Two of these posts keep a robot's lift platform upright over its 60 mm stroke, so 1,600 are made a year. Each stands on a chassis boss with an M16 thread and a 20 mm bore 7 mm deep at its mouth; a bronze bush, 25.02 mm inside and 63 mm long, slides on the post, its lower end 61 mm above the boss when lowered. Rubber rings, 24 mm inside, 34 mm outside and 5 mm thick, stop the bush at both ends of the stroke, the upper one under a washer with an M10 screw, and braking pushes the platform sideways with 650 N.

The bush needs a round, smooth shaft that stands square, so the post is turned from C45 and ground to 24.92 mm. That gives 0.1 mm of play in the bush.

A thread doesn't centre well. A 19.96 mm spigot, 6 mm long, therefore enters the boss's bore, and the M16 stud below it only pulls the 35 mm foot down. The foot is 56 mm high, and its top carries the lower rubber ring, which meets the bush at 61 mm. The post ends at 189 mm: 61 for the start, 63 for the bush, 60 for the stroke and 5 for the upper ring. An M10 thread in the top holds the washer.

If one post took the whole 650 N with the platform raised, 96 mm above the foot, the shaft would see about 41 MPa. Two flats, 30 mm across, take a spanner.

The model, in build123d:

```python
"""Guide post."""

from build123d import *

RIB_Z = 62
STROKE = 60
BUFFER_T = 5
POST_D = 25
POST_PLAY = 0.08
POST_FOOT = 35
POST_FLATS = 30
POST_STUD = 26
POST_PILOT = 20
POST_PILOT_L = 6
PILOT_PLAY = 0.04
GUIDE_Z = 182
GUIDE_L = 59
GUIDE_SPIGOT = 4
PITCH = {3: 0.5, 4: 0.7, 5: 0.8, 6: 1, 8: 1.25, 10: 1.5, 16: 2}
TAP_DRILL = {3: 2.5, 4: 3.3, 5: 4.2, 6: 5, 8: 6.8, 10: 8.5, 16: 14}
CUT = Mode.SUBTRACT
SIDES = (1, -1)
POST_TOP, POST_SHOULDER = GUIDE_Z + GUIDE_SPIGOT + STROKE + BUFFER_T, GUIDE_Z - GUIDE_L - BUFFER_T


def drills(points, d, depth, on=Plane.XY):
    return [on * Solid.make_cylinder(d / 2, depth, Plane((*p, -depth))) for p in points]


def taps(points, d, depth, on=Plane.XY, through=False):
    """Threads depth below the plane; a blind one is drilled two pitches deeper."""
    return drills(points, d, depth, on) + ([] if through else drills(points, TAP_DRILL[d], 2 * PITCH[d], on.offset(-depth)))


def tapped(points, d, depth, on=Plane.XY, through=False):
    add(taps(points, d, depth, on, through), mode=CUT)


def slab(w, h, z0, z1, r=0, at=(0, 0), mode=Mode.ADD, taper=0):
    with BuildSketch(Plane.XY.offset(z0)) as face:
        with Locations(at):
            RectangleRounded(w, h, r) if r else Rectangle(w, h)
    return extrude(face.sketch, amount=z1 - z0, taper=taper, mode=mode)


def turned(profile, mode=Mode.ADD):
    """Revolves a profile of (radius, z) about Z."""
    with BuildSketch(Plane.XZ) as face:
        Polygon(*profile, align=None)
    revolve(face.sketch, Axis.Z, mode=mode)


POST_L, POST_STEP, POST_FLAT_Z, POST_THREAD = POST_TOP - RIB_Z, POST_SHOULDER - RIB_Z, (20, 40), 20
POST_R, SPIGOT_R, POST_RELIEF = (POST_D - POST_PLAY) / 2, (POST_PILOT - PILOT_PLAY) / 2, POST_PILOT_L + 4
POST_SPIGOT = [(SPIGOT_R - 0.5, -POST_PILOT_L), (SPIGOT_R, 0.5 - POST_PILOT_L), (SPIGOT_R, 0), (POST_FOOT / 2, 0)]
POST_PROFILE = [(0, -POST_STUD), (6.5, -POST_STUD), (8, 1.5 - POST_STUD), (8, -POST_RELIEF), (6.5, -POST_RELIEF), (6.5, -POST_PILOT_L), *POST_SPIGOT,
                (POST_FOOT / 2, POST_STEP), (POST_R, POST_STEP), (POST_R, POST_L - 1), (POST_R - 1, POST_L), (0, POST_L)]

with BuildPart() as post:
    turned(POST_PROFILE)
    for s in SIDES:
        slab(10, POST_FOOT, *POST_FLAT_Z, at=(s * (POST_FLATS / 2 + 5), 0), mode=CUT)
    tapped([(0, 0)], 10, POST_THREAD, Plane.XY.offset(POST_L))

result = post.part
```
